- Carries the rotor, brake hub and encoder of a 3000 rpm servo motor and drives the machine.
- Datum: motor's mounting face, z = 0, plus outward.
- Output: 19 h6 to z = 35, key 6 x 6 x 25, M6 end thread.
- Lip seal for 20 mm: -2.5 to -7.5. Bearing 6204, 20 mm bore: -9.5 to -23.5, held both ways.
- Rotor core with end rings, bore 22 mm: -31.5 to -95.5.
- A wall with a 27 mm bore: -105 to -109.
- Brake hub, bore 18 mm, 6 mm key: -130 to -145, held axially.
- Bearing 6202, 15 mm bore: -148 to -159.
- Encoder hub, bore 8 mm: starts at -164, 16 mm deep, drawn on by an M4 screw.
- Loads: 390 N radial at z = 20, 150 N rearward, 7.1 N m; brake 4 N m. The rear bearing's centre is 137 mm behind the front one's.
- Yearly need: 20,000.

All seats are round and on one axis, so the shaft is turned from C45 bar, hardened under the seal, then ground where the bearings, the seal and the driven part sit.

A 26 mm collar between z = -23.5 and -31.5 is the largest step. The front bearing stops on one side of it and the rotor's end ring on the other. From there the diameters fall to the rear, 22, 21, 18, 15, 12 and 8 mm, so each piece slides over the seats behind its own.

Bending peaks at the front bearing: 390 × 36.5 = 14.2 N m, or 18 MPa in 20 mm. Peak torque gives about 10 MPa of shear in the 15.5 mm under the output keyway.

The seal's track is 19.97 mm, so the bearing passes without scratching it on its way to a 20.01 mm seat. The lip rubs at 3.1 m/s and needs at least 45 HRC under it. Plain C45 bar has about 200 HB, far below that, and the lip would wear a groove in it, so the track is induction hardened to 45 HRC or more from z = -2.5 to -7.5, before it is ground. Circlip grooves hold that bearing and the brake hub. The front one starts 0.7 mm behind the hardened band, where its edge could overheat and crack, so it is cut after the hardening, with a tool for hard steel. The core's seat is 22.04 mm and knurled, to grip the pressed-on sheets.

The model, in CadQuery:

```python
"""Shaft."""

import math
import cadquery as cq

LEAD_IN = 0.5
SEAL = (20, 30, 5)  # bore, outside, width
FRONT_BEARING = (20, 47, 14)  # 6204
FRONT_BEARING_Z = -9.5
SHEET = 0.5
SHEETS = 116
STACK_L = SHEETS * SHEET
STACK_Z = -34.5
STACK_END_Z = STACK_Z - STACK_L
CORE_BORE = 22
BALANCE_RING = (42, 3)
SHAFT_D = 19
SHAFT_END_Z = 35
SHAFT_STEP_Z = 5
KEY = 6
KEYWAY_W = KEY - 0.03  # P9
KEY_L = 25
KEYWAY_DEPTH = 3.5
END_THREAD = (6, 20)  # depth
TIGHT = 0.01  # k5 bearing seats
SEAL_TRACK_D = SEAL[0] - 0.03  # the bearing passes it without touching; induction hardened to 45 HRC or more under the seal, then ground
CORE_SEAT_D = CORE_BORE + 0.04  # turned, then knurled straight; the knurl is drawn plain
COLLAR_D = 26
NECK_D = 21
HUB_SEAT_D = 18
HUB_Z = -130
HUB_L = 15
HUB_KEY_L = 14
FRONT_CLIP = (19, 2.6, 4)  # DIN 471 20: groove diameter, ring width, lug height
HUB_CLIP = (17, 2.4, 3.9)  # DIN 471 18
CLIP_SLOT = 1.3
REAR_BEARING = (15, 35, 11)  # 6202
REAR_BEARING_Z = -148
REAR_NECK_D = 12
STUB_D = 8
STUB_Z = -164
STUB_L = 15.5
STUB_THREAD = (4, 12)
SLIDE_PLAY = 0.02


def slope(degrees):
    return math.tan(math.radians(degrees))


def half_section(points):
    return cq.Workplane("XZ").polyline(points).close()


def groove_section(r0, r1, z0, z1):
    return half_section([(r0, z0), (r1, z0), (r1, z1), (r0, z1)])


FRONT_BEARING_END_Z = FRONT_BEARING_Z - FRONT_BEARING[2]


def drilled(d, depth):
    """A blind hole down from z = 0, with the point of a 140 degree drill."""
    section = half_section([(0, 0), (d / 2, 0), (d / 2, -depth), (0, -depth - d / 2 * slope(20))])
    return section.revolve(360, (0, 0), (0, 1))


CORE_SEAT_Z = STACK_Z + BALANCE_RING[1]
CORE_SEAT_END_Z = STACK_END_Z - BALANCE_RING[1]
HUB_END_Z = HUB_Z - HUB_L
REAR_SEAT_END_Z = REAR_BEARING_Z - REAR_BEARING[2] - 1
STUB_END_Z = STUB_Z - STUB_L
FRONT_STEPS = [
    (SHAFT_D, SHAFT_END_Z, SHAFT_STEP_Z, 1),
    (FRONT_BEARING[0] + TIGHT, SHAFT_STEP_Z, FRONT_BEARING_END_Z, LEAD_IN),
    (COLLAR_D, FRONT_BEARING_END_Z, CORE_SEAT_Z + 1, LEAD_IN),
]
REAR_STEPS = [
    (STUB_D - SLIDE_PLAY, STUB_END_Z, STUB_Z, LEAD_IN),
    (REAR_NECK_D, STUB_Z, REAR_SEAT_END_Z, 0.3),
    (REAR_BEARING[0] + TIGHT, REAR_SEAT_END_Z, REAR_BEARING_Z, LEAD_IN),
    (HUB_SEAT_D - SLIDE_PLAY, REAR_BEARING_Z, HUB_Z, 0.3),
    (NECK_D, HUB_Z, CORE_SEAT_END_Z - 1, 0.3),
    (CORE_SEAT_D, CORE_SEAT_END_Z - 1, CORE_SEAT_Z, LEAD_IN),
    (COLLAR_D, CORE_SEAT_Z, CORE_SEAT_Z + 1, 0.3),
]
CLIP_GROOVES = [
    (FRONT_CLIP[0] / 2, COLLAR_D / 2, FRONT_BEARING_Z, FRONT_BEARING_Z + CLIP_SLOT),
    (HUB_CLIP[0] / 2, COLLAR_D / 2, HUB_END_Z - CLIP_SLOT, HUB_END_Z),
]
SEAL_TRACK = (SEAL_TRACK_D / 2, COLLAR_D / 2, FRONT_BEARING_Z + CLIP_SLOT / 2, SHAFT_STEP_Z)
KEYWAYS = [
    (SHAFT_D / 2 - KEYWAY_DEPTH, SHAFT_END_Z - KEY_L + KEY / 2, SHAFT_END_Z + KEY),
    (HUB_SEAT_D / 2 - KEYWAY_DEPTH, HUB_Z - HUB_L / 2 - (HUB_KEY_L - KEY) / 2, HUB_Z - HUB_L / 2 + (HUB_KEY_L - KEY) / 2),
]
END_HOLES = [(SHAFT_END_Z, 1, *END_THREAD, 5, END_THREAD[1] + 3), (STUB_END_Z, -1, *STUB_THREAD, 3.3, STUB_THREAD[1] + 2)]


def step_contour(steps):
    points = []
    for d, start, end, lead in steps:
        points += [(d / 2 - lead, start), (d / 2, start + math.copysign(lead, end - start)), (d / 2, end)]
    return [p for k, p in enumerate(points) if k == 0 or math.dist(p, points[k - 1]) > 0.05]


shaft = half_section(
    [(0, SHAFT_END_Z), *step_contour(FRONT_STEPS), *step_contour(REAR_STEPS)[-2::-1], (0, STUB_END_Z)]
).revolve(360, (0, 0), (0, 1))
for groove in (*CLIP_GROOVES, SEAL_TRACK):
    shaft = shaft.cut(groove_section(*groove).revolve(360, (0, 0), (0, 1)))
for floor, z0, z1 in KEYWAYS:
    keyway = (
        cq.Workplane("XZ", origin=(0, floor, (z0 + z1) / 2))
        .slot2D(z1 - z0 + KEYWAY_W, KEYWAY_W, 90)
        .extrude(-KEY)
    )
    shaft = shaft.cut(keyway)
for face, way, thread, depth, drill, drill_depth in END_HOLES:
    end = cq.Plane(origin=(0, 0, face), xDir=(1, 0, 0), normal=(0, 0, way))
    shaft = (
        shaft.copyWorkplane(cq.Workplane(end))
        .cskHole(thread, thread + 0.5, 60, depth)
        .cut(cq.Workplane(obj=drilled(drill, drill_depth).val().moved(end.location)))
    )

result = shaft
```
